- Joins the front of a drone's right wing to its body; the wing folds 90° down by hand.
- Datum: middle of the hinge pin; x outward, y toward the tail, z up.
- Pin: 2 mm, along y, between bracket lugs whose inner faces are at y ±2.6. The wing may swell and shift the arm 0.5 along the pin.
- The bracket's plate lies over the pin with its underside at z 3.2, out to x 5.3. The arm must stop on it both open and folded.
- Wing rail: underside at z 3.2. Its inner face is at x 7.8 as far forward as y -6.8, then slants to x 13.2 at y -15.3.
- M1.4 screws come down through the rail at (9.3, -3.8) and (14.6, -16.3) and project 2.0.
- Load: 1.09 N of lift at x 41.8, plus knocks.
- Outdoors; 100,000 a year.

A knuckle, two stops and a cranked plate in one small steel part would take several milling set-ups. At 100,000 a year I have it metal injection moulded in 420 stainless, then reamed and tapped.

The knuckle has a 2.9 radius and a 2.1 bore. It is 4.2 wide between lugs 5.2 apart, which gives the 0.5 of float each way.

The arm's flat top at z 3.2 meets the bracket's plate when the wing is open. Lift gives 1.09 x 41.8 = 46 N mm, or about 9 N at the plate's edge. A heel 3.2 behind the pin swings up and meets the same plate when the wing is folded.

The plate under the rail is 2.0 thick, so the screws use its full depth. It follows the rail's step in two legs 3.0 wide. Where the arm leaves the knuckle it is 4.2 x 2.0, and lift bends it at only 39 / 2.8 = 14 MPa, and twist in the legs is of the same order. The rest is margin for knocks.

CAD program (CadQuery, mm):

```python
"""Right front hinge arm."""

import math
import cadquery as cq

SCREW_D = 1.4
FOLD_X = 10.2
FOLD_Z = 10.0
RAIL_X = 18.0
RIM_Z = 13.2
ROOT_Z = RIM_Z
FRONT_HINGE_Y = -35.7
HINGE_W = 4.2
REAR_ROOT_X = 19.5
FRONT_ROOT_SCREWS = [(REAR_ROOT_X, -39.5), (24.8, -52.0)]
PIN_HOLE_D = 2.1
STOP_H, KNUCKLE_R = 3.2, 2.9  # the arm stops on the bracket's plate, STOP_H above the pin
ROOT_T, ROOT_W, ROOT_TOP = 2.0, 3.2, ROOT_Z - FOLD_Z  # the arm's plate under the wing's rail


def plan(workplane, corners):
    """An anticlockwise outline with rounded corners, each given as (x, y, radius)."""
    count = len(corners)
    points = [cq.Vector(x, y, 0) for x, y, _ in corners]
    ways = [(points[(k + 1) % count] - points[k]).normalized() for k in range(count)]
    for k, (x, y, radius) in enumerate(corners):
        a, b = ways[k - 1], ways[k]
        turn = a.getAngle(b)
        reach = radius * math.tan(turn / 2)
        start, end = points[k] - a * reach, points[k] + b * reach
        if k == 0:
            workplane = workplane.moveTo(start.x, start.y)
        else:
            workplane = workplane.lineTo(start.x, start.y)
        if radius:
            middle = points[k] + (b - a).normalized() * (radius * (1 / math.cos(turn / 2) - 1))
            workplane = workplane.threePointArc((middle.x, middle.y), (end.x, end.y))
    return workplane.close()


def arm_profile():
    """Side view of a hinge arm: its shoulder stops the open wing, its heel the folded one."""
    end, under = REAR_ROOT_X - FOLD_X, ROOT_TOP - ROOT_T
    return [(-STOP_H, -KNUCKLE_R, 0.2), (1.3, -KNUCKLE_R, KNUCKLE_R), (6.2, under, 2), (end, under, 0), (end, ROOT_TOP, 0), (3.6, STOP_H, 0.3),
            (2.8, KNUCKLE_R, 0.3), (-KNUCKLE_R, KNUCKLE_R, KNUCKLE_R), (-KNUCKLE_R, -0.8, 0.3), (-STOP_H, -1.6, 0.3)]


def front_root():
    """The front arm's plate follows the step in the wing's rail."""
    (x0, y0), (x1, y1) = [(x - FOLD_X, y - FRONT_HINGE_Y) for x, y in FRONT_ROOT_SCREWS]
    rail, half = RAIL_X - FOLD_X, ROOT_W / 2
    return [(rail, HINGE_W / 2, 0), (rail, y0 - 3, 3), (x1 - half + 0.2, y1 + 1, 1), (x1 - half + 0.2, y1 - half, 1), (x1 + half, y1 - half, 1), (x1 + half, y1 + 2, 2), (rail + ROOT_W - 0.2, y0 - 2.2, 1), (rail + ROOT_W - 0.2, HINGE_W / 2, 0.5)]


root_plane = cq.Workplane("XY", origin=(0, 0, ROOT_TOP - ROOT_T))

arm = plan(cq.Workplane("XZ"), arm_profile()).extrude(HINGE_W / 2, both=True)
root = plan(root_plane, front_root()).extrude(ROOT_T)
pin_hole = cq.Workplane("XZ").circle(PIN_HOLE_D / 2).extrude(HINGE_W, both=True)
screw_holes = (
    root_plane
    .pushPoints([(x - FOLD_X, y - FRONT_HINGE_Y) for x, y in FRONT_ROOT_SCREWS])
    .circle(SCREW_D / 2)
    .extrude(ROOT_T)
)

result = arm.union(root).cut(pin_hole).cut(screw_holes)
```
